Cables run up the outside of a robot's lower arm and need a removable cover. The arm piece beneath is a flat face with this outline: radius 54 mm round the shoulder axis (the datum), radius 51 round the elbow axis 290 mm above it, and hollow sides of radius 640, joined to both by tangents, that leave 76 mm at their narrowest, at a height of 155.

Its M4 threads, 8 mm deep, are at (±38, 52), (±32, 110) and (±32.5, 215). A gasket of 0.85 mm lies between. The cables bow across both joints and rise up to 21 mm above the face; they move, so they must not rub. The cover swings past people and fixtures, so nothing may catch a sleeve. It should match the arm's painted castings. One per robot, 1,000 a year.

The moving cables set the depth. With 28 mm outside and a 4 mm wall there are 24 mm of room, plus the gasket, which leaves almost 4 mm above the highest bow. The outline repeats the arm's own, so the two read as one piece.

It is sand cast in A356 on a core and painted like its neighbours. Only the joint face is milled.

Because it swings past people, the outer edge is rounded with 21 mm, three quarters of the depth. The six screws stand close to the rim, where their bosses grow into the wall. Their heads are sunk to 9 mm above the joint face. That keeps them below the curved surface, and an M4 × 16 is long enough, with 6 mm in the thread.

These counterbores break through a sloping surface and leave a sharp lip there, so I chamfer their mouths 0.4 mm. The joint's outer edge gets the same.

The part in CadQuery (millimetres):

```python
"""Cheek cover."""

import math
import cadquery as cq

CLEAR = {3: 3.4, 4: 4.5, 5: 5.5, 6: 6.6, 8: 9}
COUNTERBORE = {3: 6, 4: 8, 5: 10, 8: 14}
HAND_BREAK = 0.4  # chamfer of the milled and laser-cut edges that a hand meets
STOCK = 2.5  # on the machined faces of castings
DRAFT = 1.5


def polar(radius, angle, centre=(0, 0)):
    return centre[0] + radius * math.cos(math.radians(angle)), centre[1] + radius * math.sin(math.radians(angle))


def abreast(*points):
    """Each point, and its mirror image about the second coordinate's axis."""
    return [(side * u, v) for u, v in points for side in (1, -1)]


def grown(circles, by):
    return [(u, v, r + by) for u, v, r in circles]


LOWER_ARM = 290
J3_AT = (0, LOWER_ARM)
CHEEK_SPLIT = 87
CHEEK_OUTSIDE = 116
CHEEK_WAIST = 38
CHEEK_SWEEP = 640
CHEEK_EDGE = 22
CHEEK = [(0, 0, 54), (CHEEK_WAIST + CHEEK_SWEEP, 155, -CHEEK_SWEEP), (*J3_AT, 51), (-CHEEK_WAIST - CHEEK_SWEEP, 155, -CHEEK_SWEEP)]

DEPTH = CHEEK_OUTSIDE - CHEEK_SPLIT - 1
EDGE = CHEEK_EDGE - 1
SCREWS = abreast((38, 52), (32, 110), (32.5, 215))
SCREW = 4
SEAT = 9  # height of the screws' heads
WALL = 4


def tangents(circles):
    """The straight runs of a belt laid anticlockwise round (u, v, radius); a negative radius is hollow."""
    runs = []
    for (u0, v0, r0), (u1, v1, r1) in zip(circles, circles[1:] + circles[:1]):
        normal = math.degrees(math.atan2(v1 - v0, u1 - u0) - math.acos((r0 - r1) / math.hypot(u1 - u0, v1 - v0)))
        runs.append((polar(r0, normal, (u0, v0)), polar(r1, normal, (u1, v1))))
    return runs


def upright(circles, start, end, edge):
    """An outline drawn up from start to end, narrowing by the draft, its far edge rounded."""
    runs = tangents(circles)
    profile = cq.Workplane("XY", origin=(0, 0, start)).moveTo(*runs[0][0])
    for (_, b), (c, _) in zip(runs, runs[1:] + runs[:1]):
        profile = profile.lineTo(*b).tangentArcPoint(c, relative=False)
    return profile.close().extrude(end - start, taper=DRAFT).faces(">Z").edges().fillet(edge)


def counterbore_mouth(edge):
    """Whether an edge is where a counterbore meets the cover's outside."""
    middle = edge.positionAt(0.5)
    on_bore = any(abs(math.hypot(middle.x - x, middle.y - y) - COUNTERBORE[SCREW] / 2) < 0.01 for x, y in SCREWS)
    return on_bore and middle.z > SEAT + 1 and edge.geomType() != "LINE"


# The skin, its joint face machined to z = 0
stock = cq.Workplane("XY", origin=(0, 0, -STOCK - 1)).box(1000, 1000, STOCK + 1, centered=(True, True, False))
skin = upright(CHEEK, -STOCK, DEPTH, EDGE).cut(stock).faces("<Z").edges().chamfer(HAND_BREAK)

# The room in the cover, with a boss left round each screw
bosses = (
    cq.Workplane("XY", origin=(0, 0, -STOCK))
    .pushPoints(SCREWS)
    .circle((COUNTERBORE[SCREW] + 4.5) / 2)
    .extrude(DEPTH + STOCK, taper=-DRAFT)
)
core = upright(grown(CHEEK, -WALL), -STOCK, DEPTH - WALL, EDGE - WALL).cut(bosses)

cover = (
    skin.cut(core)
    .faces(">Z")
    .workplane(origin=(0, 0, DEPTH))
    .pushPoints(SCREWS)
    .cboreHole(CLEAR[SCREW], COUNTERBORE[SCREW], DEPTH - SEAT)
)

result = cover.edges().filter(counterbore_mouth).chamfer(HAND_BREAK)
```
